A 250 g battery is strapped to the flat upper deck of a quadcopter and must not creep during flips, when it can press with 21 N or hang on the strap alone. This part lies between the two. Sizes are in mm from the craft's centre, y to the rear.

- The deck is about 26 wide from y = -28 to 18, widens round the rear screws, then narrows from about 27 at y = 35 to 22 at y = 60.
- Triangular openings in the deck, within 10 of the centre line and 36 of the centre, keep it light and should not be covered.
- A window for leads starts at y = 38.6 and is 12.4 wide.
- Screw heads 6 across at (±10, -35) and (±18.5, 26.5) must stay free for a key.
- It must stay put when the battery is changed, and weigh next to nothing.
- Outdoors, wet or dry. 1,000 a year.

Creep is stopped by friction, so the pad is rubber: 1 mm EPDM, which stands weather, with adhesive backing so that it stays on the deck. A laser engraves the grip and cuts the outline in one job, with no die to make for 1,000 pieces.

Two sets of grooves, 0.3 mm wide at 1.8 mm pitch, cross at right angles and leave small diamonds that bite in any direction and give water somewhere to go. They are 0.3 and 0.25 mm deep, so most of the thickness remains.

The pad is about 86 mm long and follows the deck's edge 0.1 mm inside it along the middle. Its triangular windows repeat the deck's, which saves weight; so do two 6.2 mm holes over solid deck at y = 35.2. The slanting front edges run just behind the deck's foremost openings; 1.5 mm farther forward, they would lap up to 0.9 mm over them. At the rear it splits into two legs round the lead window. It stops about 5.6 mm short of the front screw heads and passes about 2 mm inside the rear ones.

CAD program (build123d, mm):

```python
"""Battery pad."""

from build123d import *

PAD_T = 1
INSIDE_R = 0.9  # corners of the triangular windows
TRUSS_EDGE = [(13, -5.5, 6), (13.6, -3.5, 6), (13.6, 3.5, 6), (13, 5.5, 6)]
TRUSS_WINDOWS = [  # in all four quarters
    [(1.3, 1.4, INSIDE_R), (1.3, 12.2, INSIDE_R), (9.9, 1.4, INSIDE_R)],
    [(9.2, 6.2, INSIDE_R), (2.4, 14.6, INSIDE_R), (9.2, 24.2, INSIDE_R)]]
END_WINDOW = [(1.3, 17.4, INSIDE_R), (1.3, 35.2, INSIDE_R), (9.3, 28, INSIDE_R)]
LEAD_WINDOW = [(0, 38.6, 2), (6.2, 42.3, 1.5), (4.4, 63.7, 2), (0, 65.8, 3)]
# The slanting front edges just clear the deck's foremost openings
PAD = [(0, -16.1, 1.5), (9, -26.5, 2), (12.9, -25.9, 2), *[(x - 0.1, y, r) for x, y, r in TRUSS_EDGE], (13.3, 36, 10),
       (10.9, 60, 1.5), (4.7, 60, 0.8), *LEAD_WINDOW[1::-1]]
PAD_HOLE, PAD_HOLE_D = (9.3, 35.2), 6.2
GRIP_GROOVES = ((45, 0.3), (-45, 0.25))  # angle and depth: two sets cross to a diamond grip
GRIP_Y, GRIP_COUNT, GRIP_PITCH, GRIP_W, GRIP_L = 16, 46, 1.8, 0.3, 90


def outline(corners):
    """A face with rounded corners."""
    with BuildSketch(mode=Mode.PRIVATE) as sketch:
        with BuildLine():
            FilletPolyline([c[:2] for c in corners], radius=[c[2] for c in corners], close=True)
        make_face()
    face = sketch.face()
    return face if face.normal_at().Z > 0 else -face


def flipped(corners, sx=1, sy=1):
    return [(sx * x, sy * y, r) for x, y, r in corners]


def symmetric(half):
    return outline(half + flipped([c for c in reversed(half) if c[0]], sx=-1))


def both_sides(corners):
    return [outline(flipped(corners, sx)) for sx in (1, -1)]


def quarters(corners):
    return both_sides(corners) + both_sides(flipped(corners, sy=-1))


def pair(at, sy=1):
    return [(at[0], sy * at[1]), (-at[0], sy * at[1])]


def pad_sketch():
    with BuildSketch() as sketch:
        add(symmetric(PAD))
        for window in TRUSS_WINDOWS:
            add(quarters(window), mode=Mode.SUBTRACT)
        add(both_sides(END_WINDOW), mode=Mode.SUBTRACT)
        with Locations(pair(PAD_HOLE)):
            Circle(PAD_HOLE_D / 2, mode=Mode.SUBTRACT)
    return sketch.sketch


with BuildPart() as pad:
    extrude(pad_sketch(), PAD_T, dir=(0, 0, 1))
    for angle, depth in GRIP_GROOVES:
        along = Vector(1, 0, 0).rotate(Axis.Z, angle)
        with BuildSketch(Plane((0, GRIP_Y, PAD_T), x_dir=along.rotate(Axis.Z, 90), z_dir=along)):
            with GridLocations(GRIP_PITCH, 0, GRIP_COUNT, 1):
                Rectangle(GRIP_W, 2 * depth)
        extrude(amount=GRIP_L / 2, both=True, clean=False, mode=Mode.SUBTRACT)

result = pad.part
```
